The engine bay's sloping rear deck has an opening over the air cleaner, 420 wide and 335 along the slope, with 20 mm corners. It needs a lid that the operator takes off by hand to change the filter.

From the opening's centre, the deck has M6 nuts at ±225 across and ±182.5 along the slope. The flat deck leaves 40 all round the opening. Warm air has to leave the bay through the lid, so give it at least 0.04 m² of free area.

It sits on a 44° slope in rain, dust and engine heat, and someone will lean a hand on it. Ten a year.

The lid has to cover, breathe and carry a hand, and a flat plate does all three. I take 3 mm DC01, laser-cut, with no bends, and paint it like the deck, since bare DC01 rusts in the rain.

It laps the opening by 30 on every side, so it measures 480 × 395, inside the 40 that the deck leaves. Four 7 mm holes in the lap meet the M6 nuts. With wing screws in them no tool is needed.

For the air there are 26 slots in two columns of 13, each 180 × 10 with round ends: 26 × 1,780 mm² = 0.046 m². They run level across the slope and stay within the opening. Bars of 15 between them, and one of 20 between the columns, keep the plate stiff; a single column of long slots would leave bars twice as long. Rain can enter through the slots, which I accept for the sake of the airflow.

The model, in CadQuery:

```python
"""Tail hatch. The opening's centre lies at x = 195, y = -2.5; y runs up the slope, and z = 0 is the face that lies on the deck."""

import cadquery as cq


def grid(xs, ys):
    return [(x, y) for x in xs for y in ys]


T3 = 3.04
CLEAR = {3: 3.4, 4: 4.5, 5: 5.5, 6: 7, 8: 10, 10: 12, 12: 14, 16: 18, 20: 22}
HATCH = (-15, 405, -170, 165)
HATCH_LAP = 30
HATCH_SCREWS = grid((HATCH[0] - HATCH_LAP / 2, HATCH[1] + HATCH_LAP / 2), (HATCH[2] - HATCH_LAP / 2, HATCH[3] + HATCH_LAP / 2))

x0, x1, y0, y1 = HATCH
vents = grid((x0 + 110, x1 - 110), range(-150, 151, 25))

result = (
    cq.Workplane("XY", origin=((x0 + x1) / 2, (y0 + y1) / 2, 0))
    .rect(x1 - x0 + 2 * HATCH_LAP, y1 - y0 + 2 * HATCH_LAP)
    .extrude(T3)
    .edges("|Z")
    .fillet(12)
    .faces(">Z")
    .workplane(origin=(0, 0, 0))
    .pushPoints(HATCH_SCREWS)
    .hole(CLEAR[6])
    .pushPoints(vents)
    .slot2D(180, 10)
    .cutThruAll()
)
```
